A robot's hand tilts in a fork. A reducer in one cheek carries and locates it; in the other cheek this part holds the bearing of the hand's trunnion. Distances are from the fork's middle, outward.

- Cheek: cast aluminium from 41 to 48 mm, with a 63 H7 bore and six M4 threads on a 71 mm circle.
- Bearing 6806 (30 × 42 × 7) lies from 45 to 52 mm. Its outer ring is pressed in and must not move outward.
- The trunnion, 30 mm thick, runs on through to 59.5 mm.
- The trunnion's 58 mm flange goes in through the cheek's bore first, so this part is fitted after it. Six M3 screw heads on that flange turn with it, on a 50 mm circle, and reach out to 42 mm.
- A pulley turns beyond 60 mm, and screw heads must stay below it. The pocket round the bore has a radius of 41 mm.
- Radial load about 300 N at rest, 1,000 N in an emergency stop.
- 400 a year.

Because the trunnion's flange must pass the 63 mm bore, the bearing can't sit in the cheek itself. A flanged ring fills the gap: a pilot of 62.96 mm, 5 mm long, in the bore, and a flange of 79 mm and 6 mm thickness on the cheek. The pilot starts at 43 mm, 1 mm clear of the trunnion's screw heads. The flange just covers the M4 heads on their 71 mm circle and fits the pocket. The heads end at 58 mm, 2 mm short of the pulley.

The bearing is pressed into a 41.98 mm seat against a 2 mm lip at 52 mm. The lip's 39 mm bore touches the outer ring only and leaves the trunnion free.

Over 10 mm of metal stands between seat and pilot, so 1,000 N is a light load, and 6061-T6 expands with the cheek. Pilot and seat are turned in one chucking, which keeps the bearing in line with the far cheek. The six 4.5 mm holes are drilled afterwards.

CAD program (build123d, mm):

```python
"""Support ring."""

import math
from collections import namedtuple
from build123d import *

CLEARANCE = {3: 3.4, 4: 4.5, 5: 5.5, 6: 6.6, 8: 9, 10: 11}
LEAD = 0.6  # lead-in chamfer of seats and spigots
SLIP = 0.04  # a spigot is this much under its H7 seat
TIGHT = 0.02  # a seat that holds a bearing or a dowel is this much under it
UP = (0, 0, 1)
FAR = (0, 1, 0)
REAR = (1, 0, 0)


def spot(way, x, y, z):
    """A place on a face that looks that way; its z points out of the metal."""
    return Location(Plane((x, y, z), x_dir=UP if way[0] else REAR, z_dir=way))


def ring(face, circle, count, start=0):
    return [face * Rot(0, 0, start + 360 * k / count) * Pos(circle / 2, 0, 0) for k in range(count)]


Wave = namedtuple("Wave", "name ratio pilot pilot_l flange flange_t face boss case_circle circle screw grams")
REDUCER_5 = Wave("strain wave reducer CSG-17-80-2UJ, 80:1, with crossed roller bearing, sealed and greased for life", 80, 63, 22, 79, 6, 26, 38, 71, 27, 5, (440, 160, 95))
Ring = namedtuple("Ring", "bore outside width")
TRUNNION_BEARING = Ring(30, 42, 7)
POCKET_Y = 48
CHEEK = spot(FAR, 0, POCKET_Y, 0)
CHEEK_SCREWS = ring(CHEEK, REDUCER_5.case_circle, 6)
TRUNNION_BEARING_Z, TRUNNION_SEAT_D = 45, TRUNNION_BEARING.outside - TIGHT


def outline(*corners):
    """A face on XY through (x, y) or (x, y, size): a size above 0 rounds that corner, one below 0 chamfers it."""
    edges, ends = [], []
    for k, corner in enumerate(corners):
        here, size = Vector(corner[:2]), corner[2] if len(corner) > 2 else 0
        back, on = ((Vector(corners[(k + step) % len(corners)][:2]) - here).normalized() for step in (-1, 1))
        half = math.acos(max(-1, min(1, back.dot(on)))) / 2
        reach = size / math.tan(half) if size > 0 else -size
        ends.append((here + back * reach, here + on * reach))
        if size > 0:
            edges.append(Edge.make_tangent_arc(ends[-1][0], -back, ends[-1][1]))
        elif size < 0:
            edges.append(Edge.make_line(*ends[-1]))
    edges += [Edge.make_line(a[1], b[0]) for a, b in zip(ends, ends[1:] + ends[:1]) if (a[1] - b[0]).length > 1e-6]
    face = Face(Wire(edges))
    return face if face.normal_at().Z > 0 else -face


def turned(*corners):
    """The solid that a profile of (radius, z) corners sweeps about z."""
    return Solid.revolve(Plane.XZ * outline(*corners), 360, Axis.Z)


def bore(spots, d, depth, lead=0, over=0):
    """Holes into a face, with a lead-in chamfer; over clears what stands above the face."""
    mouth = [(d / 2 + lead, 0), (d / 2, -lead)] if lead else [] if over else [(d / 2, 0)]
    top = [(0, over), (d / 2 + lead, over)] if over else [(0, 0)]
    tool = turned(*top, *mouth, (d / 2, -depth), (0, -depth))
    add([s * tool for s in spots], mode=Mode.SUBTRACT)


def lathe_part(outside, inside):
    return turned(*outside, *inside[::-1])


SUPPORT_Z, SUPPORT_SHOULDER = (43, POCKET_Y + REDUCER_5.flange_t), TRUNNION_BEARING_Z + TRUNNION_BEARING.width
SUPPORT_RING = ([((REDUCER_5.pilot - SLIP) / 2, SUPPORT_Z[0], -LEAD), ((REDUCER_5.pilot - SLIP) / 2, POCKET_Y), (REDUCER_5.flange / 2, POCKET_Y, -0.3), (REDUCER_5.flange / 2, SUPPORT_Z[1], -0.3)],
                [(TRUNNION_SEAT_D / 2, SUPPORT_Z[0], -LEAD), (TRUNNION_SEAT_D / 2, SUPPORT_SHOULDER), (19.5, SUPPORT_SHOULDER), (19.5, SUPPORT_Z[1])])
SUPPORT_HOLES = ring(Pos(0, 0, SUPPORT_Z[1]), REDUCER_5.case_circle, len(CHEEK_SCREWS))

with BuildPart() as support:
    add(lathe_part(*SUPPORT_RING))
    bore(SUPPORT_HOLES, CLEARANCE[4], REDUCER_5.flange_t)

result = support.part
```
